We need the top cover of a hospital robot, over a bay with its computers. It also carries a screen housing and two push buttons. 200 a year, with no hardened moulds.

Datum: the cover's lower edge (z = 0) and the body's centre; x toward the doors, y toward the rear.
- Below: a body 470 mm wide, reaching back to y = 300, with rear corners of about 70 mm radius.
- Front: an upright trim frame whose back lies at y = -230; it stands 93 mm high and closes the bay there.
- Supports: four posts with M4 threads, tops at z = 76, at x = -5 and 120, y = ±85.
- Screen housing: stands over the posts and is screwed through to them. Its leads need a way of 96 × 130 mm centred at (55, 0). It reaches to y = 118.
- Buttons: 22 mm panel type with heads up to 40 mm, behind the housing; their contacts hang 38 mm below the skin.
- A palm may strike a button with 100 N. Daily disinfectant.

A large, soft-edged shell at this volume suits vacuum forming: one sheet of ABS over a one-sided mould, then routed and painted. I draw it with a 3 mm wall.

The shell is 79 mm high, so its inner face rests on the posts at 76 mm. The housing's screws pass through four 5.5 mm holes and squeeze the skin between housing and posts, so the skin doesn't carry the housing in bending.

The sides have 3° of draft to leave the mould, and the upper edge has a 66 mm radius. The form runs on past the front and is cut off at y = -229. The edge behind the trim is therefore a full, open section and not a rounded end.

Both buttons sit at y = 185, at x = 20 and 85, in 22.3 mm holes. There the skin is flat, and a 40 mm head clears the housing by 47 mm. How far the skin gives under a 100 N blow is to be tested.

The model, in CadQuery:

```python
"""Roof."""

import cadquery as cq

WIDTH = 470
DEPTH = 600
END_Y = DEPTH / 2
WALL = 3  # formed covers
SEAM = 3
COVER_TOP = 1004
TRIM_Y = 230
ROOF_Z, ROOF_TOP, ROOF_R, ROOF_DRAFT, REAR_R = COVER_TOP + SEAM, 1086, 66, 3, 72
STOP_AT, RELEASE_AT, STOP_HOLE = (20, 185), (85, 185), 22.3  # IEC 60947-5-1 panel holes, in the roof behind the pod
CLEAR = {3: 3.4, 4: 4.5, 5: 5.5, 6: 6.6}
ROOF_POSTS = [(x, y) for x in (-5, 120) for y in (-85, 85)]
POD_WAY, POD_WAY_SIZE = (55, 0), (96, 130)


def roof_form(inset):
    front = TRIM_Y + REAR_R + 10
    outline = (
        cq.Sketch()
        .rect(WIDTH - 2 * inset, END_Y + front - 2 * inset)
        .vertices()
        .fillet(REAR_R - inset)
        .reset()
    )
    return (
        cq.Workplane("XY", origin=(0, (END_Y - front) / 2, 0))
        .placeSketch(outline)
        .extrude(ROOF_TOP - ROOF_Z - inset, taper=ROOF_DRAFT)
        .faces(">Z")
        .edges()
        .fillet(ROOF_R - inset)
    )


top = ROOF_TOP - ROOF_Z
behind_trim = cq.Workplane("XY", origin=(0, 1 - TRIM_Y, 0)).box(
    2 * WIDTH, DEPTH + TRIM_Y - 1, top + 1, centered=(True, False, False)
)
pod_way = (
    cq.Workplane("XY", origin=(*POD_WAY, top))
    .box(*POD_WAY_SIZE, 2 * (WALL + 1))
    .edges("|Z")
    .fillet(12)
)

roof = (
    roof_form(0)
    .cut(roof_form(WALL))
    .intersect(behind_trim)
    .cut(pod_way)
    .faces(">Z")
    .workplane(origin=(0, 0, top))
    .pushPoints(ROOF_POSTS)
    .hole(CLEAR[5], WALL)
    .pushPoints([STOP_AT, RELEASE_AT])
    .hole(STOP_HOLE, WALL)
)

result = roof
```
